The suction motor in a robot's emptying station runs at about 32,000 rpm for short spells. At its inlet end it needs a mount that carries it, keeps its hum out of the housing and seals the air path.

Datum: the motor's axis where it meets the dust chamber's rear wall; z from the wall toward the motor, in mm.
- The wall is flat, with air slots that all lie within a radius of 19.5.
- The motor weighs 780 g and lies level. Its case is 84 across; its front face, with an inlet 34 across, stands at z = 5.
- The housing round it is square inside, 89.6 wide, with 11.8 corner radii.
- Suction of 0.2 bar draws the motor toward the wall with about 57 N. Another mount at the rear takes the torque. The housing presses it and the motor toward the wall, and the two mounts share 1 mm of squeeze.
- Warm air with fine dust.
- One per station, 100,000 a year.

Carrying, damping and sealing all call for a soft ring, moulded in EPDM, which stands the motor's warmth.

It is a cup. A skirt 3.4 mm thick reaches to z = 12 round the case. Inside it measures 83.2 to 83.4 mm, so it grips the 84 mm motor. Outside it is 90 mm, a little over the housing's 89.6 mm, so the housing squeezes it on four sides and the motor cannot rattle.

The cup's floor touches the chamber wall only on a raised ring between radii 22 and 30. That ring seals outside all the slots. The 57 N of suction over its 1,300 mm² is 0.04 MPa, gentle for rubber. The push from the rear mount comes on top: even if the ring took the whole 1 mm, that would be a fifth of its 5 mm, which EPDM bears. This push also keeps the ring on the wall before the suction builds up. Outside the ring the floor is 3 mm thick and stands 2 mm off the wall, so less hum passes over. The 44 mm hole leaves the inlet free. The skirt opens slightly toward its rim and strips from the mould.

CAD program (build123d, mm):

```python
"""Motor front mount."""

from functools import cache
from build123d import *

def outline(points, r=0):
    """A polygon, rounded by one radius or by one for each corner."""
    with BuildSketch() as sketch:
        Polygon(*points, align=None)
        for point, radius in zip(points, r if isinstance(r, tuple) else [r] * len(points)):
            if radius:
                fillet(sketch.vertices().sort_by_distance((*point, 0))[0], radius)
    return sketch.sketch


def turned(profile, r=0):
    """A solid revolved about Z from points (radius, z)."""
    return Solid.revolve(Plane.XZ * outline(profile, r).face(), 360, Axis.Z).rotate(Axis.Z, 93)


@cache
def make_motor_front_mount():
    with BuildPart() as part:
        add(turned([(22, 0), (30, 0), (30, 2), (45, 2), (45.1, 12), (41.7, 12), (41.6, 5), (22, 5)]))
    return part.part


result = make_motor_front_mount()
```
